- Closes an opening in a feeder's round sheet drum and carries all its connections.
- Drum: outside radius 275, sheet 1.5 thick. The opening is 31° wide and runs from 19 to 201 above the base plate.
- Four M4 nuts sit in the sheet, 16.7° to either side of the opening's middle, at 13 and 198 above the base plate.
- To be carried:
  - mains inlet, cut-out 27.5 x 47.5, two M3 screws 40 apart;
  - two 15-pole D-subs, rear shells 10.7 x 27.5, M3 studs 33.3 apart;
  - network socket with a 22 mm thread;
  - air regulator with a 28 mm neck;
  - gauge, cut-out 31 square;
  - two air unions, 14 mm thread;
  - an M5 earth screw.
- Plugged and unplugged by a new renter every few weeks.
- One per feeder, 300 a year.

A flat panel would stand off a round drum at its edges, so this one is rolled to radius 275 and lies on the sheet. It spans 36° and 206 mm of height, which laps the opening by 12 mm all round and covers the four nuts.

Repeated plugging decides the thickness. The D-subs and the inlet are held by M3 threads in the panel itself. In 3 mm of 304 they get six turns; the drum's own 1.5 mm would give three.

The openings are cut by laser with the outline, and the sheet is then rolled. The M3 threads follow in a jig. Tumbling takes the burrs off edges that hands meet, and the panel is passivated.

The holes for network socket, regulator and air unions are 0.4 over the thread, and the D-sub cut-outs 0.7 over the shell. The two D-subs stand upright side by side, 5° apart. The mains inlet and the air unions sit low, with the regulator and the gauge above the unions.

The model, in CadQuery:

```python
"""Connection panel, in its place on the drum: z runs up the drum's axis from the underside of the base plate, which is 15 thick, so heights here are 15 more than those above the plate."""

import math
import cadquery as cq

CLEAR = {2: 2.4, 2.5: 2.9, 3: 3.4, 4: 4.5, 5: 5.5, 6: 6.6, 8: 9, 10: 11}  # ISO 273 medium

DRUM_R = 275


def on_wall(angle, z, r=DRUM_R):
    """z points out of the drum, y up."""
    c, s = math.cos(math.radians(angle)), math.sin(math.radians(angle))
    return cq.Workplane(cq.Plane(origin=(r * c, r * s, z), xDir=(-s, c, 0), normal=(c, s, 0)))


PANEL_FROM = -24
PANEL_TO = 12
PANEL_LOW = 22
PANEL_HIGH = 228
PANEL_T = 3
PANEL_R = DRUM_R + PANEL_T
PANEL_SCREWS = [(a, z) for a in (PANEL_FROM + 1.3, PANEL_TO - 1.3) for z in (PANEL_LOW + 6, PANEL_HIGH - 15)]
DSUB_PITCH = 33.3
DSUB_REAR = (10.7, 27.5)
DSUB_CUT = [size + 0.7 for size in DSUB_REAR]
DSUBS = [(-17.5, 195), (-12.5, 195)]  # signals on a socket; the two-channel stop circuit on a plug, so that their cables can't be swapped
INLET, INLET_CUT, INLET_PITCH = (-16, 82), (27.5, 47.5), 40  # IEC 60320 C14 with switch and fuse
RJ45, RJ45_THREAD = (-16.5, 152), 22
REGULATOR, REGULATOR_THREAD = (-3, 130), 28
GAUGE, GAUGE_CUT = (-1, 196), 31
AIR_PORTS, AIR_THREAD = [(-8, 66), (-2, 66)], 14  # supply in; spare, for an optional blower
PANEL_EARTH = (5, 46)
SCREW_TAP = 3

CUT_FROM = 1  # cuts start this far outside the panel
CUT_DEPTH = 6


def on_panel(spot):
    return on_wall(*spot, PANEL_R + CUT_FROM)


PANEL_ROUNDS = [(RJ45, RJ45_THREAD), (REGULATOR, REGULATOR_THREAD), *[(spot, AIR_THREAD) for spot in AIR_PORTS]]
PANEL_SQUARES = [*[(spot, DSUB_CUT) for spot in DSUBS], (INLET, INLET_CUT), (GAUGE, (GAUGE_CUT, GAUGE_CUT))]
PANEL_TAPS = [
    *[(spot, [(0, DSUB_PITCH / 2), (0, -DSUB_PITCH / 2)]) for spot in DSUBS],
    (INLET, [(INLET_PITCH / 2, 0), (-INLET_PITCH / 2, 0)]),
]

panel = (
    cq.Workplane("XZ")
    .moveTo(DRUM_R, PANEL_LOW)
    .rect(PANEL_T, PANEL_HIGH - PANEL_LOW, centered=False)
    .revolve(PANEL_TO - PANEL_FROM, (0, 0, 0), (0, 1, 0))
    .rotate((0, 0, 0), (0, 0, 1), PANEL_FROM)
)

for spot, d in PANEL_ROUNDS:
    panel = panel.cut(on_panel(spot).circle((d + 0.4) / 2).extrude(-CUT_DEPTH))

for spot, (w, h) in PANEL_SQUARES:
    panel = panel.cut(on_panel(spot).rect(w, h).extrude(-CUT_DEPTH))

for spot, size in [*[(spot, 4) for spot in PANEL_SCREWS], (PANEL_EARTH, 5)]:
    panel = panel.cut(on_panel(spot).circle(CLEAR[size] / 2).extrude(-CUT_DEPTH))

for spot, points in PANEL_TAPS:
    panel = panel.cut(on_panel(spot).pushPoints(points).circle(SCREW_TAP / 2).extrude(-CUT_DEPTH))

result = panel
```
